An open toothed belt, HTD 8M and 30 mm wide, lies along the beam of a take-out robot and passes through a bracket at each end. Design the piece that holds the belt's end there against a pull of 1.34 kN, with ten teeth gripped for reserve, and that sticks out no more than 50 mm beyond the bracket. The bracket is 50 mm thick along the belt. Its window is 44 mm across the belt's width, and reaches from 2.1 mm on the back side of the belt's toothed face to 7.1 mm on the tooth side; the belt's back is 2 mm thick. An M5 thread in the bracket's outer face lies on the belt's centre line, 12.5 mm to the tooth side. A strap with four 4.5 mm holes, ±12 mm along and ±19 mm across, presses on the belt outside, centred 21 mm from the bracket. Yearly need: 600.

Ten teeth need 80 mm, but only 50 mm is free outside. I therefore put half of them inside the bracket. A tongue 38 mm long, 36 mm wide and 7 mm thick carries five grooves into the window, where the far wall keeps the belt's back from lifting: belt and tongue take 9.0 of the 9.2 mm. The other five grooves lie in a body 42 mm long, beside the strap's four M4 threads.

The step between body and tongue is a shoulder that the belt's own pull seats on the bracket. The single 5.5 mm hole along the body is for an M5 screw that keeps it there and stops it from tipping. The belt's cords pull 0.7 mm to the back side of the toothed face, while the shoulder bears almost wholly beyond the window, from 7.1 mm on the tooth side. About that edge the screw has a lever of 12.5 − 7.1 = 5.4 mm, so it must hold 1340 × 7.8 / 5.4 = 1.9 kN. Tightened to 5 N m, an M5 of class 8.8 gives about 5 kN.

The tongue is weakest across a groove: 36 × 7 − 33 × 3.5 = 136 mm². Half the pull, 670 N, gives 5 N/mm² of plain tension. It acts at the middle of the teeth's height, 3.3 mm off the section's centroid, and with a section modulus of 52 mm³ the bending adds 670 × 3.3 / 52 = 43 N/mm². The sum, 48 N/mm², is a fifth of the 240 N/mm² at which 6061-T6 yields, so it is ample. The piece starts as sawn flat bar, and the tongue is milled down from it.

The model, in CadQuery:

```python
"""Tongue anchor. The belt's pull seats its shoulder on the bracket; one screw keeps it there.

z = 0 is the belt's toothed face, and z runs toward the belt's back. x runs out from the bracket, whose outer face is at x = -2.
"""

import cadquery as cq

BOTH = (-1, 1)
CLEAR = {3: 3.4, 4: 4.5, 5: 5.5, 6: 6.6, 8: 9, 10: 11}
BELT_PITCH = 8
BELT_TOOTH = 3.4
ANCHOR = (80, 46, 18)
ANCHOR_TEETH = [BELT_PITCH * (k - 4.5) for k in range(10)]
TONGUE, TONGUE_SCREW_DEPTH = (38, 36, 7), 12.5  # the first five teeth lie inside the bracket
SHORT_STRAP_HOLES = [(i * 12, j * 19) for i in BOTH for j in BOTH]

TONGUE_ROOT = TONGUE[0] - ANCHOR[0] / 2  # this shoulder bears on the bracket
SHORT_STRAP_X = (TONGUE_ROOT + ANCHOR[0] / 2) / 2


def belt_grooves(teeth):
    """For the belt's teeth."""
    return (
        cq.Workplane("XY", origin=(0, 0, -BELT_TOOTH - 0.1))
        .pushPoints([(u, 0) for u in teeth])
        .slot2D(28 + 5, 5, 90)
        .extrude(BELT_TOOTH + 1)
    )


long, wide, thick = ANCHOR
body = cq.Workplane("XY", origin=(TONGUE_ROOT, 0, -thick)).box(
    long / 2 - TONGUE_ROOT, wide, thick, centered=(False, True, False)
)
tongue = cq.Workplane("XY", origin=(-long / 2, 0, -TONGUE[2])).box(
    *TONGUE, centered=(False, True, False)
)
strap_holes = (
    cq.Workplane("XY", origin=(SHORT_STRAP_X, 0, 0))
    .pushPoints(SHORT_STRAP_HOLES)
    .circle(4 / 2)
    .extrude(-thick)
)
screw_hole = (
    cq.Workplane("YZ", origin=(TONGUE_ROOT, 0, -TONGUE_SCREW_DEPTH))
    .circle(CLEAR[5] / 2)
    .extrude(long)
)

result = (
    body.union(tongue)
    .cut(belt_grooves(ANCHOR_TEETH))
    .cut(strap_holes)
    .cut(screw_hole)
)
```
